Two upright legs at the back of a field robot need tying together, and the battery box beside them needs support at its rear edge. The legs are 9.525 mm square, 33 mm apart at their centres, with M3 threads in their rear faces. Take the lower thread of the outer leg as datum: each leg has one thread at that height and one 22 mm above. The box's flat floor, 2.4 mm thick, stands upright 7.76 mm outboard of the outer leg's centre. Its screw hole is 48 mm above the datum and 11 mm behind the legs' rear face. Box and battery weigh 0.6 kg, and a hard jolt may put 30 N on this point. The part lives in spray and mud. Ten a year are wanted.

The legs' faces and the box's floor stand at right angles, so an angle of bent sheet joins them in one piece. I use 1.52 mm 5052-H32, which bends at a radius equal to its thickness without cracking. Laser cutting suits ten a year, as it needs no tool.

The flat part spans both legs and takes two screws in each, 22 mm apart, so it resists the legs shearing past each other. The flange runs 22 mm rearward with its outer face exactly in the plane of the box's floor, and so backs the plastic round the screw. With the hole 11 mm behind the legs, the nut clears the inside of the bend, which ends at 3 mm. The flange's free corners are rounded to 2 mm, since hands reach in here. So are the flat part's two corners at the inner leg: left square, they would be sharp points within reach of the same hands.

The model, in CadQuery:

```python
"""Rear plate left."""

import cadquery as cq

M3 = 3.4
MEDIUM = 1.52
BAR = 9.525
HOOP_X = (60, 93)
OUTER_FACE = HOOP_X[1] + BAR / 2
REAR_PLATE_Z, REAR_PLATE_SCREW_Z, REAR_FLANGE, REAR_FLANGE_SCREW_Z = (280, 372), (290, 312), 22, 338
PACK_SPACER = 3  # gap between the outer leg and the box's floor
PACK_BOX_X = OUTER_FACE + PACK_SPACER


def make_rear_plate_left():
    """Ties the rear legs together; its flange backs the battery box. x points outboard from the robot's middle,
    y rearward from the legs' rear face, and z up from the ground. The brief's datum thread is at x = 93, y = 0, z = 290."""
    (z0, z1), t = REAR_PLATE_Z, MEDIUM
    inner, fold = HOOP_X[0] - BAR / 2, PACK_BOX_X - 2 * t
    plate = (
        cq.Workplane("XY", origin=(0, 0, z0))
        .moveTo(inner, 0)
        .lineTo(fold, 0)
        .tangentArcPoint((PACK_BOX_X, 2 * t), relative=False)
        .lineTo(PACK_BOX_X, REAR_FLANGE)
        .lineTo(PACK_BOX_X - t, REAR_FLANGE)
        .lineTo(PACK_BOX_X - t, 2 * t)
        .tangentArcPoint((fold, t), relative=False)
        .lineTo(inner, t)
        .close()
        .extrude(z1 - z0)
        .edges("|Y and <X")
        .fillet(2)
        .edges("|X and >Y")
        .fillet(2)
    )
    leg_holes = (
        cq.Workplane("XZ")
        .pushPoints([(x, z) for x in HOOP_X for z in REAR_PLATE_SCREW_Z])
        .circle(M3 / 2)
        .extrude(-t)
    )
    flange_hole = (
        cq.Workplane("YZ")
        .workplane(offset=PACK_BOX_X - t)
        .center(REAR_FLANGE / 2, REAR_FLANGE_SCREW_Z)
        .circle(M3 / 2)
        .extrude(t)
    )
    return plate.cut(leg_holes).cut(flange_hole)


result = make_rear_plate_left()
```
